Two condensers in a fluorescence detector each throw an image on a slit: one of the lamp's arc, one of the glowing sample. This part holds lens and slit at their distance. Positions are along its axis from the slit.

- Lens: 12.7 mm across, focal length 12.5 mm, flat rim 2 mm thick outside 10.8 mm. Its middle at 25 mm, the source at 50 mm.
- Slit: foil disc 12.7 x 0.3 mm with a tab 2.9 mm wide, reaching 7.6 mm from the centre. It must stand upright.
- One also carries a filter, 12.7 x 2 mm, outside the slit.
- Light should fill a 32 mm grating 80 mm beyond the slit.
- Bench: 16 mm bore; from above at 29.5 mm, an M4 screw with a dog 2.5 mm across and 1 mm long.
- Far end: a 20 mm recess in the lamp, 38.5 to 42.5 mm; a 17 mm collar round the sample's light, 38 to 40.5 mm. Stray light must stay out.
- 3,000 a year.

Focus depends on one length, from slit to lens, so both rest on shoulders of one turned part. It is 6061 aluminium, anodised black against reflections.

The shoulders are 23.7 mm apart. With 0.3 mm of foil and half the lens rim, that puts the lens's middle 25 mm from the slit. Between them the bore is 11 mm. It spreads the light to 80 x 11 / 25 = 35 mm at the grating, just more than its 32 mm, and still leaves 0.85 mm of shoulder under the lens.

The slit's recess is 2.8 mm deep, so foil and filter both lie below the end. A 3 mm notch takes the tab. In line with it, a 2.55 mm cross hole receives the dog, which fixes focus and upright position together. The wall there is 1.58 mm, so the 1 mm dog stays out of the light.

The outside is 15.96 mm, to slide in its bore. The far end lies at 40 mm: it reaches 2 mm into the collar and stops 0.5 mm from its floor.

The model, in FreeCAD:

```python
"""Barrel. Condenser barrel: the slit lies at z = 0, the lens one conjugate up."""

import FreeCAD as App
import Part
from FreeCAD import Vector

CONJUGATE = 25
BARREL_D, BARREL_L, BARREL_BORE, LENS_D, LENS_EDGE, SLIT_T, FILTER_T = 16, 42.5, 11, 12.7, 2, 0.3, 2
LOCK_AT, KEY_W = 29.5, 3  # a barrel's lock screw from its slit; the slit's key
DOG_D = 2.5

LENS_SEAT, BARREL_END = CONJUGATE - LENS_EDGE / 2, -FILTER_T - 0.5


def turned(*profile):
    """A profile of (diameter, z) revolved about z."""
    points = [Vector(d / 2, 0, z) for d, z in profile]
    face = Part.Face(Part.makePolygon(points + points[:1]))
    return face.revolve(Vector(0, 0, 0), Vector(0, 0, 1), 360)


d, seat, low = BARREL_D - 0.04, LENS_D + 0.1, BARREL_END
high = low + BARREL_L
barrel = turned((seat, low), (d - 0.6, low), (d, low + 0.3), (d, high - 0.3), (d - 0.6, high), (seat, high),
                (seat, LENS_SEAT), (BARREL_BORE, LENS_SEAT), (BARREL_BORE, SLIT_T), (seat, SLIT_T))

# takes the slit's key
key = Part.makeBox(KEY_W, BARREL_D, SLIT_T - low, Vector(-KEY_W / 2, 0, low))
# the lock screw's dog sets focus and turn
dog = Part.makeCylinder((DOG_D + 0.05) / 2, BARREL_D, Vector(0, 0, LOCK_AT), Vector(0, 1, 0))
barrel = barrel.cut(key).cut(dog).removeSplitter()

result = barrel
Part.show(result)
```
